A flash lamp marks a surfaced submersible at night. This part carries the lamp and its clear dome above the hull. Its inside is open to the dry hull.

Heights are from the hull's crown.
- Hull: aluminium, 550 mm across, 10 mm wall; an opening up to 50 mm may be cut to suit.
- Dome: its 52 mm flange seats at 215 mm. Below the flange come a 39.9 mm land with an O-ring, 8.5 mm long, and an M36 x 1.5 thread; the dome reaches 27 mm down in all.
- Lamp: a 33 mm flange rests 30 mm below the dome's seat, with a 22 mm body under it.
- A 10 mm air pipe and two thin wires come up inside. The pipe ends at 145 mm, under the lamp's body, which reaches down to 165 mm.
- The part passes a 54 mm hole in a fairing.
- Loads: 1 MPa from outside; a 500 N knock at the dome's top, 268 mm up.

Yearly need: 25.

A 52 mm tube with a 26 mm bore does most of the job. It passes the fairing with 1 mm all round, and the bore takes the lamp's body, the pipe and the wires. Only the ends differ.

At the top, a 40 mm bore, 9 mm deep, seals the dome's O-ring. Below it comes the M36 x 1.5 thread, then a shoulder at 30 mm for the lamp's flange. A chamfer at the mouth leads the O-ring in. The wall beside the seal is 6 mm, so the sea's 1 MPa causes only about 5 MPa there.

At the bottom, a 40 mm spigot, 12 mm long, centres the post in the hull for welding, which is why it is 6061. The 500 N knock gives 134 N·m at the foot, or about 10 MPa.

CAD program (CadQuery, mm):

```python
"""Beacon post."""

import cadquery as cq

HULL_R = 275
BEACON_D = 52
POST_TOP = 490
POST_SPIGOT = 40
DOME_THREAD = 36
DOME_DEEP = 30
GLAND_D, GLAND_L = 40, 9  # the dome's O-ring seals in this bore, above the thread
POST_L = POST_TOP - HULL_R
OUTSIDE = [(POST_SPIGOT - 2, -12), (POST_SPIGOT, -11), (POST_SPIGOT, 0), (BEACON_D, 0), (BEACON_D, POST_L)]
INSIDE = [(26, -12), (26, POST_L - DOME_DEEP), (DOME_THREAD - 1.5, POST_L - DOME_DEEP), (DOME_THREAD - 1.5, POST_L - GLAND_L),
          (GLAND_D, POST_L - GLAND_L), (GLAND_D, POST_L - 2), (GLAND_D + 1.5, POST_L)]


def half_section(points):
    """The closed outline through (diameter, z) points, to be revolved about Z."""
    return cq.Workplane("XZ").polyline([(d / 2, z) for d, z in points]).close()


post = half_section(OUTSIDE + INSIDE[::-1]).revolve(360, (0, 0), (0, 1))

# M36 x 1.5
thread = cq.Workplane("XY", origin=(0, 0, POST_L)).circle(DOME_THREAD / 2).extrude(-(DOME_DEEP - 4))

result = post.cut(thread)
```
